The controller board of a walking robot stands upright on its pelvis deck, and this piece holds it there. One per robot, ten a year.

x counts from the robot's middle, z from the deck's top face.
- The board is 120 × 44 mm, with 3.2 mm holes at (23, 40), (23, 7), (55, 14) and (-55, 14). Its solder side faces the frame, 4 mm away on spacers.
- The deck is 6 mm thick. Behind its straight rear edge, three prongs 10 mm wide run to the rear at x = 0 and ±40. The frame may use the spaces between them.
- Charge and serial leads leave the board toward the front near x = 0, from 18 to 33 mm up.

Load: the board with eleven plugs pushed on by hand from behind, ten of them 27 mm up, and the serial plug pushed on from the front, 29 mm up. The frame should hide as little of the board as possible.

Four screw points and a clear view call for a skeleton, not a full panel. It is cut by laser from 3 mm clear acrylic.

A rail 6 mm high runs from x = -55 to 55 and rests on the three prongs. From it rise fingers 10 mm wide, one at each end and a tall one at x = 23 that carries two holes. Each ends in a rounded 10 mm pad round its hole. The middle stays open above the rail, so the charge and serial leads pass straight through.

Two tabs, 12 mm wide and 6 mm long, drop between the prongs. Each lies flat against the deck's rear edge, with its outer side 0.1 mm from an outer prong. That places the frame sideways and gives the cement a 12 × 6 mm face. The servo plugs are pushed on 27 mm above the deck, so the frame tips forward and the cement must hold the tabs' lower ends to the deck. At 20 N a plug, that is 20 × 30 = 600 N mm about the tabs' middle; if one tab takes it all, 600 / (12 × 6² / 6) = 8.3 MPa. Pulling a plug off, or pushing the serial plug on from the front, moves the pull to the upper ends, at about 9 MPa at most. A sound joint of polymerising acrylic cement holds more than twice that.

The holes are 3.4 mm, for M3 screws with locknuts.

The model, in FreeCAD:

```python
"""Board frame, drawn flat: x as in the brief, y up from 20 mm below the deck's top face, z toward the robot's front."""

import FreeCAD as App
import Part
from FreeCAD import Vector

THIN = 3
THICK = 6
GAP = 0.1
LEAD_IN = 0.5
M3_CLEAR = 3.4
DECK_Z = 17
DECK_HALF = 45
PRONG_W = 10
DECK_TAB = 12
PRONG_X = (PRONG_W / 2 - DECK_HALF, 0, DECK_HALF - PRONG_W / 2)
BOARD_Z = 43
BOARD_CORNER = 3
FINGER_W = 10
BOARD_HOLES = [(-23, 17), (-23, -16), (-55, -9), (55, -9)]


def span(x0, x1, y0, y1):
    """A plate between two corners, centred on z = 0."""
    return Part.makeBox(abs(x1 - x0), abs(y1 - y0), THIN, Vector(min(x0, x1), min(y0, y1), -THIN / 2))


def finger(x, y0, y):
    """A finger from y0 up around the hole at (x, y), with rounded top corners."""
    plate = span(x - FINGER_W / 2, x + FINGER_W / 2, y0, y + FINGER_W / 2)
    corners = [e for e in plate.Edges if abs(e.Length - THIN) < 1e-6 and e.CenterOfMass.y > y]
    return plate.makeFillet(BOARD_CORNER, corners)


def tab(x, y, heading, width, length):
    """A tab that stands out from (x, y), with a lead-in at its tip."""
    w = width / 2
    points = [(0, -w), (length - LEAD_IN, -w), (length, LEAD_IN - w), (length, w - LEAD_IN), (length - LEAD_IN, w), (0, w), (0, -w)]
    outline = Part.makePolygon([Vector(px, py, 0) for px, py in points])
    solid = Part.Face(outline).extrude(Vector(0, 0, THIN))
    solid.Placement = App.Placement(Vector(x, y, -THIN / 2), App.Rotation(Vector(0, 0, 1), heading))
    return solid


def holes(centres, d):
    return [Part.makeCylinder(d / 2, THIN + 2, Vector(x, y, -THIN / 2 - 1)) for x, y in centres]


FRAME_HOLES = [(-x, BOARD_Z + y) for x, y in BOARD_HOLES]

foot = DECK_Z + THICK / 2
frame = span(FRAME_HOLES[-1][0], FRAME_HOLES[-2][0], foot, foot + THICK)
parts = []
for x, z in FRAME_HOLES[:1] + FRAME_HOLES[2:]:  # the second hole lies on the first one's finger
    parts.append(finger(x, foot, z))
for side in (-1, 1):
    parts.append(tab(side * (PRONG_X[2] - PRONG_W / 2 - GAP - DECK_TAB / 2), foot, -90, DECK_TAB, THICK))  # between the deck's prongs
frame = frame.multiFuse(parts).removeSplitter()
frame = frame.cut(holes(FRAME_HOLES, M3_CLEAR))

result = frame
Part.show(result)
```
